In a robot's elbow, a motor pinion drives a hollow shaft through this wheel. 200 are needed a year.

Measured backward from the rear face of the shaft's ball bearing:
- The shaft is 60.01 mm thick and ends at 24 mm; its key is 10 x 6, sunk 3.7 mm.
- The wheel's end face sets its place against the bearing's inner ring, which is 71 mm across; it must not touch the outer ring.
- The pinion has 50 straight teeth, module 2, from 22 to 40 mm; centre distance 122 mm.
- A second wheel turns at its own speed behind: its 56 mm hub reaches from 44 to 25 mm, on the same axis.
- To let the forearm be withdrawn, everything must pass a 150 mm bore.
- Peak torque 41 N m, both directions, in grease.

Centre distance and module give 72 teeth and a tip circle of 148 mm, which just passes the 150 mm bore.

The shaft ends almost where the teeth begin, so the wheel grips it with a hub in front of the teeth, and the toothed part reaches back over the neighbour's hub. One straight bore of 59.95 mm does both jobs. It is 0.06 mm tight on the shaft and leaves 2 mm all round the 56 mm hub.

The hub is 80 mm thick. Its last 1.5 mm is turned down to 71 mm, so that it presses only on the bearing's inner ring.

At 41 N m the teeth carry 41 / 0.072 = 570 N over 18 mm of width, a light load. I still take 16MnCr5, hobbed and case-hardened, for wear over constant reversals. The hub lies well below the tooth roots, so the hob runs out freely.

CAD program (build123d, mm):

```python
"""J4 wheel. z runs forward; the rear face of the shaft's ball bearing is at z = 106."""

import math
from typing import NamedTuple
from build123d import *

class Turned(NamedTuple):
    """(diameter, z) outside and inside, z rising; grooves: (diameter, z0, z1)."""
    outside: list
    inside: list = []
    grooves: list = []


class Key(NamedTuple):
    """A parallel key to DIN 6885, with the depths of its seats in shaft and hub."""
    wide: float
    high: float
    sunk: float
    room: float


LOW_KEY = Key(10, 6, 3.7, 2.4)


class Gear(NamedTuple):
    blank: Turned
    module: float
    teeth: int
    span: tuple
    bore: float
    key: Key = None

    @property
    def radius(self):
        return self.module * self.teeth / 2


def sign(way):
    return -1 if way[0] == "-" else 1


def spot(way, level, at=(0, 0)):
    """The point at `level` on an axis; `at` holds the other two coordinates in the order x, y, z."""
    u, v = at
    return Vector({"X": (level, u, v), "Y": (u, level, v), "Z": (u, v, level)}[way[-1]])


def along(way, level=0, at=(0, 0), spin=0):
    """Lays a piece's z along `way`."""
    plane = Plane(spot(way, level, at), x_dir=(0, 1, 0) if way[-1] == "X" else (1, 0, 0), z_dir=spot(way, sign(way)))
    return plane.location * Rot(0, 0, spin)


def across(axis, level):
    return {"X": Plane.YZ.offset(level), "Y": Plane.XZ.offset(-level), "Z": Plane.XY.offset(level)}[axis[-1]]


def polar(radius, angle, at=(0, 0)):
    return at[0] + radius * math.cos(math.radians(angle)), at[1] + radius * math.sin(math.radians(angle))


def stepped(start, *steps, lead=0.5, bore=False):
    """A turned contour from (diameter, end) steps, with every outer corner chamfered."""
    way, points = (-1 if bore else 1), []
    for k, (d, end) in enumerate(steps):
        free = [not 0 <= n < len(steps) or way * (d - steps[n][0]) > 4 * lead for n in (k - 1, k + 1)]
        points += [(d - way * 2 * lead, start), (d, start + lead)] if free[0] else [(d, start)]
        points += [(d, end - lead), (d - way * 2 * lead, end)] if free[1] else [(d, end)]
        start = end
    return points


def bored(start, *steps):
    return stepped(start, *steps, bore=True)


def outline(points):
    """A face through corners (u, v) or (u, v, radius)."""
    turns = []
    if sum(a[0] * b[1] - a[1] * b[0] for a, b in zip(points, points[1:] + points[:1])) < 0:
        points = points[::-1]
    for a, b, c in zip(points[-1:] + points[:-1], points, points[1:] + points[:1]):
        corner = Vector(b[:2])
        if len(b) < 3 or not b[2]:
            turns.append([corner])
            continue
        back, on = (Vector(a[:2]) - corner).normalized(), (Vector(c[:2]) - corner).normalized()
        half = math.radians(back.get_angle(on)) / 2
        leg = b[2] / math.tan(half)
        turns.append([corner + back * leg, corner + (back + on).normalized() * (b[2] / math.sin(half) - b[2]), corner + on * leg])
    edges = []
    for turn, following in zip(turns, turns[1:] + turns[:1]):
        edges += [Edge.make_three_point_arc(*turn)] if len(turn) == 3 else []
        edges += [Edge.make_line(turn[-1], following[0])] if (turn[-1] - following[0]).length > 1e-6 else []
    return Face(Wire(edges))


def oblong(u0, u1, v0, v1, radius=0):
    return outline([(u0, v0, radius), (u1, v0, radius), (u1, v1, radius), (u0, v1, radius)])


def slab(face, axis, start, end, taper=0, mode=Mode.ADD):
    """Extrudes a face along an axis; with a taper it narrows toward `end`."""
    plane = across(axis, start)
    length = spot(axis, end - start).dot(plane.z_dir)
    with BuildPart() as prism:
        extrude(face, abs(length), dir=(0, 0, 1), taper=taper)
    add(plane.location * (prism.part if length > 0 else prism.part.mirror(Plane.XY)), mode=mode)


def revolved(profile):
    return Solid.revolve(Plane.XZ * outline(profile), 360, Axis.Z)


def holes(*tables):
    for h in tables:
        r, core = (h.d if "tap" in h.kind or "ream" in h.kind else h.drill) / 2, h.drill / 2
        mouth = [(h.counterbore / 2, 0), (h.counterbore / 2, -h.sink), (r, -h.sink)] if h.sink else [(r, 0)]
        foot = [(core, -h.depth), (core, -h.drill_depth), (0, -h.drill_depth - 0.6 * core * (h.drill <= 25))] if h.drill_depth > h.depth else [(0, -h.depth)]
        tool = revolved([(0, 0), *mouth, (r, -h.depth), *foot])
        add([along(h.way, h.level, at) * tool for at in h.at], mode=Mode.SUBTRACT)


def lathed(shape):
    core = shape.inside or [(0, shape.outside[0][1]), (0, shape.outside[-1][1])]
    revolve(Plane.XZ * outline([(d / 2, z) for d, z in shape.outside + core[::-1]]), Axis.Z)
    for d, z0, z1 in shape.grooves:
        revolve(Plane.XZ * oblong(d / 2, d, z0, z1), Axis.Z, mode=Mode.SUBTRACT)


def keyway(bore, key, z0, z1):
    slab(oblong(0, bore / 2 + key.room, -key.wide / 2, key.wide / 2), "Z", z0, z1, mode=Mode.SUBTRACT)


BACKLASH = 0.05  # of the module, off each wheel


def teeth(gear):
    """Cuts the involute teeth, one of them on +x, and the keyway."""
    m, count, pitch_r = gear.module, gear.teeth, gear.radius
    pressure = math.radians(20)
    base, root, tip = pitch_r * math.cos(pressure), pitch_r - 1.25 * m, pitch_r + m + 0.2

    def gap(r):
        roll = math.acos(base / max(r, base))
        return math.degrees(math.pi / 2 / count + BACKLASH * m / 2 / pitch_r - math.tan(pressure) + pressure + math.tan(roll) - roll)

    low = max(base, root)
    flanks = [[polar(r, 180 / count + side * gap(r)) for r in (low, (0.6 * low + 0.4 * tip), tip)] for side in (-1, 1)]
    floor = [flanks[0][0], *([polar(root, 180 / count + side * 0.9 * gap(low)) for side in (-1, 1)] if low > root + 0.05 else []), flanks[1][0]]
    edges = [Edge.make_three_point_arc(*f) for f in flanks] + [Edge.make_line(a, b) for a, b in [*zip(floor, floor[1:]), *((f[2], polar(tip + 0.3, 180 / count)) for f in flanks)]]
    width = gear.span[1] - gear.span[0] + 0.2
    with PolarLocations(0, count):
        add(Solid.extrude(Pos(0, 0, gear.span[0] - 0.1) * Face(Wire(edges)), (0, 0, width)), mode=Mode.SUBTRACT)
    if gear.key:
        keyway(gear.bore, gear.key, gear.blank.outside[0][1], gear.blank.outside[-1][1])


def wheel(gear, *tables):
    with BuildPart() as part:
        lathed(gear.blank)
        teeth(gear)
        holes(*tables)
    return part.part


def spur(teeth_count, span, outside, inside, bore, key):
    return Gear(Turned(stepped(*outside), bored(*inside)), 2, teeth_count, span, bore, key)


J4_WHEEL = spur(72, (66, 84), (66, (148, 84), (80, 104.5), (71, 106)), (66, (59.95, 106)), 59.95, LOW_KEY)

result = wheel(J4_WHEEL)
```
